A short shaft has to take a servo's plain shaft at one end and a pinion at the other. Heights are from its lower end.

The motor shaft is 14 mm and reaches up to 24. A clamp ring with an 18 mm bore surrounds the lower end from 0 to 12. A 3 mm pin through the ring reaches 1.5 mm into our part at height 6, to keep the loosened ring on.

Two bearings' inner rings sit on it: 20 mm bore from 15 to 27, and 15 mm bore from 29 to 40, with a 0.5 mm shim under the upper one. The pinion's 10.025 mm shank comes down to 28.5. The pinion clamps the upper ring through a washer, and an M4 countersunk screw draws it down from the motor's side.

Torque is 4 N m at 2,000 rpm, 8 at peak. We make 1,200 a year.

The socket's fingers must spring and the journals must stay true, so I use heat-treated 42CrMo4, turned and ground, and slit last.

The socket is 14.02 mm across and 25 mm deep, which leaves 1 mm beyond the motor shaft. Two crossing cuts, 1 mm wide and 14.5 mm deep, make four fingers. A neck of 17.4 mm above the 17.98 mm clamping land is where they bend. The pin's hole is 3.3 mm.

A 25 mm collar stops the lower bearing at height 15, and a step at 28.5 carries the shim. Above the socket a 3 mm web holds the countersunk screw. The pinion's bore is 10 mm, so the shank is 0.025 tight and holds about 21 N m without a key. The upper journal is ground to a plain 15 mm, because the pressed-in shank swells it tight in its bearing. The shaft ends at 39.7, 0.3 mm below the bearing's face, so the pinion clamps the ring and not the shaft.

The model, in FreeCAD:

```python
"""Input shaft. Slit socket for a 14 mm motor shaft below, seat of the pinion above. Origin in its lower end."""

import FreeCAD as App
import Part
from FreeCAD import Vector

EDGE = 0.3  # broken outer edges
LEAD_IN = 0.5  # chamfer at seats and spigots
CLEARANCE = {2: 2.2, 3: 3.4, 4: 4.5, 5: 5.5}
PRESS = 0.01
SLIP = 0.02  # play of pilots
UNDERCUT_W, UNDERCUT = 1, 0.3  # run-out of the grinding wheel
UPPER_BEARING, LOWER_BEARING = (15, 35, 11), (20, 42, 12)  # 7202 B and 7004 B
SHOULDER_H = 11
SHOULDER_T = 2
UPPER_BEARING_H, LOWER_BEARING_H = SHOULDER_H + SHOULDER_T, SHOULDER_H - LOWER_BEARING[2]
SHIM_T = 0.5
ADAPTER_H = 22
ACCESS_H = 12
SHAFT_Z, SHAFT_L = 6, 39.7
SOCKET_D, SOCKET_H = 14.02, 25
COLLET_D, COLLET_H = 18, 12
FLEX_D, FLEX_W = 17.4, 3  # the collet's fingers bend in this neck
SLIT_W, SLIT_H = 1, 14.5
SHAFT_COLLAR_D = 25
SHANK_D = 10
DRAW_M = 4
DRAW_HEAD_D = 2.24 * DRAW_M
DRAW_SUNK, WEB_T = 0.1, 3
KEEPER_HOLE_D = 3.3
LOWER_SHOULDER_H = ADAPTER_H + LOWER_BEARING_H - SHAFT_Z
UPPER_SHOULDER_H = ADAPTER_H + UPPER_BEARING_H - SHIM_T - SHAFT_Z


def turned(profile):
    """A solid of revolution about Z from (radius, height) corners."""
    points = [Vector(r, 0, z) for r, z in profile]
    section = Part.Face(Part.makePolygon(points + points[:1]))
    return section.revolve(Vector(0, 0, 0), Vector(0, 0, 1), 360)


socket, collet, flex, collar, shank = SOCKET_D / 2, (COLLET_D - SLIP) / 2, FLEX_D / 2, SHAFT_COLLAR_D / 2, SHANK_D / 2
lower, upper = (LOWER_BEARING[0] + PRESS) / 2, UPPER_BEARING[0] / 2
screw, sink = CLEARANCE[DRAW_M] / 2, DRAW_HEAD_D / 2 + DRAW_SUNK

# Collet, collar and both journals
part = turned([
    (0, 0), (collet - LEAD_IN, 0), (collet, LEAD_IN), (collet, COLLET_H - FLEX_W), (flex, COLLET_H - FLEX_W), (flex, COLLET_H),
    (collar, COLLET_H), (collar, LOWER_SHOULDER_H), (lower - UNDERCUT, LOWER_SHOULDER_H), (lower - UNDERCUT, LOWER_SHOULDER_H + UNDERCUT_W),
    (lower, LOWER_SHOULDER_H + UNDERCUT_W), (lower, UPPER_SHOULDER_H - EDGE), (lower - EDGE, UPPER_SHOULDER_H),
    (upper - UNDERCUT, UPPER_SHOULDER_H), (upper - UNDERCUT, UPPER_SHOULDER_H + UNDERCUT_W), (upper, UPPER_SHOULDER_H + UNDERCUT_W),
    (upper, SHAFT_L - LEAD_IN), (upper - LEAD_IN, SHAFT_L), (0, SHAFT_L),
])
# Socket, countersink in its floor, and the pinion's seat
part = part.cut(turned([
    (0, 0), (socket + LEAD_IN, 0), (socket, LEAD_IN), (socket, SOCKET_H), (sink, SOCKET_H), (screw, SOCKET_H + sink - screw),
    (screw, SOCKET_H + WEB_T), (shank, SOCKET_H + WEB_T), (shank, SHAFT_L - LEAD_IN), (shank + LEAD_IN, SHAFT_L), (0, SHAFT_L),
]))
# Hole for the keeper pin, on a slit
part = part.cut(Part.makeCylinder(KEEPER_HOLE_D / 2, COLLET_D, Vector(0, 0, ACCESS_H - SHAFT_Z), Vector(1, 0, 0)))
part = part.cut(Part.makeBox(2 * SHAFT_COLLAR_D, SLIT_W, SLIT_H, Vector(-SHAFT_COLLAR_D, -SLIT_W / 2, 0)))
part = part.cut(Part.makeBox(SLIT_W, 2 * SHAFT_COLLAR_D, SLIT_H, Vector(-SLIT_W / 2, -SHAFT_COLLAR_D, 0)))

result = part.removeSplitter()
Part.show(result)
```
